A robot arm's base has a window in its back wall, through which the owner reaches the plugs and the fuse. This part closes it, and brings in the power socket and the cable trunk. Datum: the window's centre, seen from outside.

- Window 91.3 wide x 48.3 high, in a wall 2.5 mm thick. Posts behind its two ends have 2.3 mm pilot holes at ±42.5 across, ±18 up.
- The outer face is flush with the wall, apart from what holds the cable.
- Supply socket with a 20 mm thread, 26 left and 7 up.
- Cable trunk, 18 mm across in a soft wrap, entering square to the wall 18 right and 5 up. A tug on it must not reach the plugs inside.
- A separate clamp, 38 wide and 11.6 deep, presses the trunk down from above, with two screws 15 mm either side of the trunk's axis. A rib at the middle of its depth, 3 wide and 1 high, bites into the wrap.
- With the clamp loose, the part must slide back along the trunk.
- Indoor use; one a year.

A flat panel with one block on it suits a filament print, laid on its inner face with the block upward, so nothing overhangs there except the rib's 45° flank, the 45° chamfer round the panel's inner edges and the small screw holes. PETG suits the warm base.

The panel is 91 x 48 x 2.5 mm, which leaves 0.3 mm in all in the window, and its inner edges are chamfered to find the opening. Four 3.2 mm holes match the posts. The socket's hole is 20.4 mm.

For the trunk, a cradle 38 mm wide stands 12 mm out from the panel and reaches down to its lower edge, so a pull spreads over 29 mm of its height. Its top is level with the trunk's axis, and the clamp closes the other half. A rib in the trough, 3 mm wide and 1 mm high, presses into the wrap and takes the tug. With the clamp off, the wrap is no longer pinched between two ribs, and the panel can be slid along it. The clamp's screws cut their own thread in 2.3 mm holes, 9 mm deep.

CAD program (CadQuery, mm):

```python
"""Back cover. Carries the supply socket and the trunk's cradle; with the clamp loose, it slides back along the trunk.

The origin is the middle of the base, at bench level: z is up, y points out of the back wall, and x points left as seen from outside.
The window's centre lies at (0, 49, 33), on the wall's outer face.
"""

import cadquery as cq

PILOT_29 = 2.3
PLAY = 0.2  # a side, round the socket's thread
LEAD_IN = 0.5
BASE_W = 98
WALL = 2.5
COVER_W, COVER_H, COVER_Z, COVER_SCREW_X, COVER_SCREW_Z = 91, 48, 33, 42.5, 18  # the back cover opens the way to the plugs and the fuse
SOCKET_X, SOCKET_Z = 26, 40  # supply socket in the back cover
TRUNK_D = 18
INLET_X, INLET_Z = -18, 38  # the trunk enters the back cover
CRADLE_W = 38
CRADLE_D = 12
CLAMP_SCREW_X = 15
RIB_W, RIB_BITE = 3, 1  # a rib in cradle and clamp presses into its wrap
GX_THREAD = 20

CLAMP_SCREWS = [(-CLAMP_SCREW_X, 0), (CLAMP_SCREW_X, 0)]
BACK_WALL = cq.Plane(origin=(0, BASE_W / 2, 0), xDir=(-1, 0, 0), normal=(0, 1, 0))  # on a wall y is up and z points out
CRADLE = (INLET_X, (BASE_W + CRADLE_D) / 2, INLET_Z)


def trunk_seat(length):
    """The trunk's bore along y, about the middle of its rib."""
    r = TRUNK_D / 2
    return (
        cq.Workplane("XY")
        .polyline([
            (0, -length / 2),
            (r, -length / 2),
            (r, -RIB_W / 2),
            (r - RIB_BITE, -RIB_W / 2 + RIB_BITE),
            (r - RIB_BITE, RIB_W / 2 - RIB_BITE),
            (r, RIB_W / 2),
            (r, length / 2),
            (0, length / 2),
        ])
        .close()
        .revolve(360, (0, 0, 0), (0, 1, 0))
    )


cradle = (
    cq.Workplane("XY", origin=CRADLE)
    .rect(CRADLE_W, CRADLE_D)
    .extrude(-(INLET_Z - COVER_Z + COVER_H / 2))
    .pushPoints(CLAMP_SCREWS)
    .hole(PILOT_29, 9)
)

cover = (
    cq.Workplane(BACK_WALL)
    .center(0, COVER_Z)
    .rect(COVER_W, COVER_H)
    .extrude(-WALL)
    .faces("<Y")
    .edges()
    .chamfer(LEAD_IN)
    .union(cradle)
    .cut(trunk_seat(CRADLE_D + 2 * WALL).translate(CRADLE))
    .faces(">Y")
    .edges("%CIRCLE")
    .chamfer(LEAD_IN)
)

result = (
    cover.copyWorkplane(cq.Workplane(BACK_WALL))
    .pushPoints([(-SOCKET_X, SOCKET_Z)])
    .hole(GX_THREAD + 2 * PLAY)  # GX20 panel hole
    .pushPoints([(x, COVER_Z + z) for x in (-COVER_SCREW_X, COVER_SCREW_X) for z in (-COVER_SCREW_Z, COVER_SCREW_Z)])
    .hole(3.2)
)
```
